This is the upper arm of a 15 m indoor training manipulator, one a year, and it must carry 71 kN m of bending in the lifting plane and 24 kN m across it with little weight. Measured from the shoulder axis, five 50 mm thick collars bored 359 mm hold it at 1,100, 1,280, 1,600, 5,390 and 5,700 mm, with 1.5 mm of poured epoxy all round; the first and last also have 16 mm pins at top and bottom. On each side two lines enter at 1,740 mm and leave at 5,000 mm, 30 mm above and below mid-height, through bushes for 25 mm holes, and a frame round each pair needs M6 threads 20° above and below mid-height.

Bending in two planes and a round seat call for a tube. The collars and their epoxy set 356 mm outside. With an 8 mm wall the section modulus is 744,000 mm³, so the two moments together, 75 kN m, give 101 MPa, well within 6061-T6. The tube weighs 110 kg. Steel of the same weight would have a 2.7 mm wall, hardly more stiffness and far less resistance to dents.

It is sawn from stock to 4,650 mm, flush with the outer faces of the end collars, then drilled; its pin holes are reamed together with the end collars. Nothing is turned, because the epoxy takes up errors of size and roundness.

The line holes lie near mid-height, where lifting loads stress the wall least. The pin holes do cut the most stressed fibres, top and bottom, but only 25 mm from the tube's ends, where little bending has built up.

The model, in OpenSCAD:

```openscad
// Upper boom. z runs along the tube from its shoulder end, which lies 1,075 mm from the shoulder axis; y is up, and the lines pass the wall on +x and -x.

$fn = 96;

LINE_HOLE = 25;
LINE_SPACING = 60;

d = 356;
wall = 8;
start = 1075;
end = 5725;
pinned = [1100, 5700];  // the collars at the tube's ends, where a hole costs it no strength

BOOM_PIN = 16;
LINE_ENTRY = 1740;
LINE_EXIT = 5000;
ENTRY_SCREW = 6;
ENTRY_SCREW_ANGLE = 20;

eps = 0.1;

// A hole through the wall on +x, drilled along -x.
module drill(hole_d, y = 0) {
    translate([d / 2 - 2 * wall, y, 0])
        rotate([0, 90, 0])
            cylinder(d = hole_d, h = 2 * wall + eps);
}

module tube(d, wall, length) {
    difference() {
        cylinder(d = d, h = length, $fn = 384);
        translate([0, 0, -eps])
            cylinder(d = d - 2 * wall, h = length + 2 * eps, $fn = 384);
    }
}

module line_holes() {
    for (at = [LINE_ENTRY, LINE_EXIT], angle = [0, 180], row = [1, -1])
        translate([0, 0, at - start])
            rotate([0, 0, angle])
                drill(LINE_HOLE, row * LINE_SPACING / 2);
}

module boom_pin_holes() {
    for (x = pinned, angle = [90, 270])
        translate([0, 0, x - start])
            rotate([0, 0, angle])
                drill(BOOM_PIN);
}

module entry_plate_holes() {
    for (at = [LINE_ENTRY, LINE_EXIT], angle = [0, 180], side = [1, -1])
        translate([0, 0, at - start])
            rotate([0, 0, angle + side * ENTRY_SCREW_ANGLE])
                drill(ENTRY_SCREW);
}

module upper_boom() {
    difference() {
        tube(d, wall, end - start);
        line_holes();
        boom_pin_holes();
        entry_plate_holes();
    }
}

upper_boom();
```
